A solar branch lead joins three cables to one. A rigid core already insulates the splice; this part is the outer body that seals it again and eases the cables out.
- Datum: the point where the four cable axes meet, all in one plane. The trunk leaves at 0°, the branches at 135°, 180° and 225°.
- Cables: 6.1 mm outside, cross-linked jackets. Jackets start 8 mm out on the trunk and 16 mm out on the branches.
- Core: round legs, 10.8 mm across at the centre and 9.0 at their ends, 21 mm long on the trunk and 29 on the branches. Eight pips on it, 12 mm out, reach 6.2 mm from the mid-plane. Eight 1.5 mm holes lead down to live copper and must be closed.
- Outdoors, -40 to 110 °C, 1000 V, cables pulled with up to 50 N and bent by hand.
- 400,000 a year.

The body has to flow into the core's holes and stay soft where the cables bend, so I mould it in TPE straight over the core and jackets. Many soft TPEs sag at 110 °C, so the grade must be a flame-retardant TPV rated for 125 °C. It can't fuse to cross-linked jackets; it shrinks onto them.

Each leg runs 7 mm past the core, to 28 mm on the trunk and 36 on the branches, so the cable leaves through soft material alone. The legs taper from 13.5 to 10.5 mm, which leaves 2.2 mm of wall at the mouths and about 1.35 over the core at the centre. The pips end about 0.4 mm under the surface and so keep the core within 0.4 mm or so of the mould's mid-plane.

Webs 6 mm thick tie the three branch legs together out to 24.5 mm, because a branch pulled sideways tries to open the crotch. Round legs in one plane let a simple two-part mould shut on the jackets.

CAD program (CadQuery, mm):

```python
"""Junction."""

from math import cos, radians, sin, tan
import cadquery as cq

DRAFT = 0.55
CABLE_D = 6.1
LEG_ROOT_D, LEG_END_D, LEG_END_R, TRUNK_L, BRANCH_L, FORK = 13.5, 10.5, 0.6, 28, 36, 45
LEG_TAPER_L, LEG_KNEE_R, LEG_SLIM = 16, 30, 0.3  # a leg slims a little as far as its knee, and tapers from there
LEGS = [(0, TRUNK_L), (180 - FORK, BRANCH_L), (180, BRANCH_L), (180 + FORK, BRANCH_L)]
FORK_WEB_L, FORK_WEB_T, FORK_WEB_R, CROWN = 24.5, 6, 2.5, 0.05
INNER_ROOT_D, INNER_END_D, INNER_SHORT, BURIED_L = 10.8, 9, 7, 20
PIP_D, PIP_AT, PIP_TOP, PIP_DRAFT = 1.6, 12, 6.2, 10
SPLICE_W, SPLICE_H, SPLICE_R, SPLICE_FROM, SPLICE_L = 8, 5.2, 2, -1.5, 8  # as crimped
STEADY_D, STEADY_PITCH = 1.5, 5


def polar(distance, angle):
    return distance * cos(radians(angle)), distance * sin(radians(angle))


def splice_outside():
    return (
        cq.Workplane("YZ", origin=(SPLICE_FROM, 0, 0))
        .rect(SPLICE_W, SPLICE_H)
        .extrude(SPLICE_L)
        .edges("|X")
        .fillet(SPLICE_R)
    )


def cable_room(angle, length):
    """The room that the jacket in one leg takes in a junction."""
    return (
        cq.Workplane("YZ", origin=(length - BURIED_L, 0, 0))
        .circle(CABLE_D / 2)
        .extrude(BURIED_L)
        .rotate((0, 0, 0), (0, 0, 1), angle)
    )


def fork(root_d, end_d, short=0):
    """Four tapered legs that meet in a ball."""
    legs = cq.Workplane("XY").sphere(root_d / 2 + CROWN)
    for angle, length in LEGS:
        knee = (length - LEG_TAPER_L, (root_d - LEG_SLIM) / 2)
        end = (length - short, end_d / 2)
        outline = (
            cq.Sketch()
            .polygon([(0, 0), (0, root_d / 2), knee, end, (length - short, 0), (0, 0)])
            .vertices(cq.selectors.NearestToPointSelector((*knee, 0)))
            .fillet(LEG_KNEE_R)
            .reset()
            .vertices(cq.selectors.NearestToPointSelector((*end, 0)))
            .fillet(LEG_END_R)
            .reset()
        )
        leg = cq.Workplane("XY").placeSketch(outline).revolve(360, (0, 0, 0), (1, 0, 0))
        legs = legs.union(leg.rotate((0, 0, 0), (0, 0, 1), angle))
    return legs


def inner_outside():
    """The rigid core, drawn solid. Eight pins held the splice while the core was moulded; this body fills their holes.
    Eight pips keep the core off the walls of this body's mould."""
    steadies = (
        cq.Workplane("XY")
        .center(SPLICE_FROM + SPLICE_L / 2, 0)
        .rarray(STEADY_PITCH, STEADY_PITCH, 2, 2)
        .circle(STEADY_D / 2)
        .extrude(INNER_ROOT_D, both=True, taper=-DRAFT)
        .cut(splice_outside())
    )
    return (
        cq.Workplane("XY")
        .pushPoints([polar(PIP_AT, angle) for angle, _ in LEGS])
        .circle(PIP_D / 2 + PIP_TOP * tan(radians(PIP_DRAFT)))
        .extrude(PIP_TOP, both=True, taper=PIP_DRAFT)
        .union(fork(INNER_ROOT_D, INNER_END_D, INNER_SHORT))
        .cut(steadies)
    )


def junction_outside():
    return (
        cq.Workplane("XY", origin=(0, 0, -FORK_WEB_T / 2))
        .polyline([(0, 0)] + [polar(FORK_WEB_L, angle) for angle, _ in LEGS[1:]])
        .close()
        .extrude(FORK_WEB_T)
        .edges("#Z")
        .fillet(FORK_WEB_R)
        .union(fork(LEG_ROOT_D, LEG_END_D))
    )


junction = junction_outside()
for angle, length in LEGS:
    junction = junction.cut(cable_room(angle, length))
junction = junction.cut(inner_outside())

result = junction
```
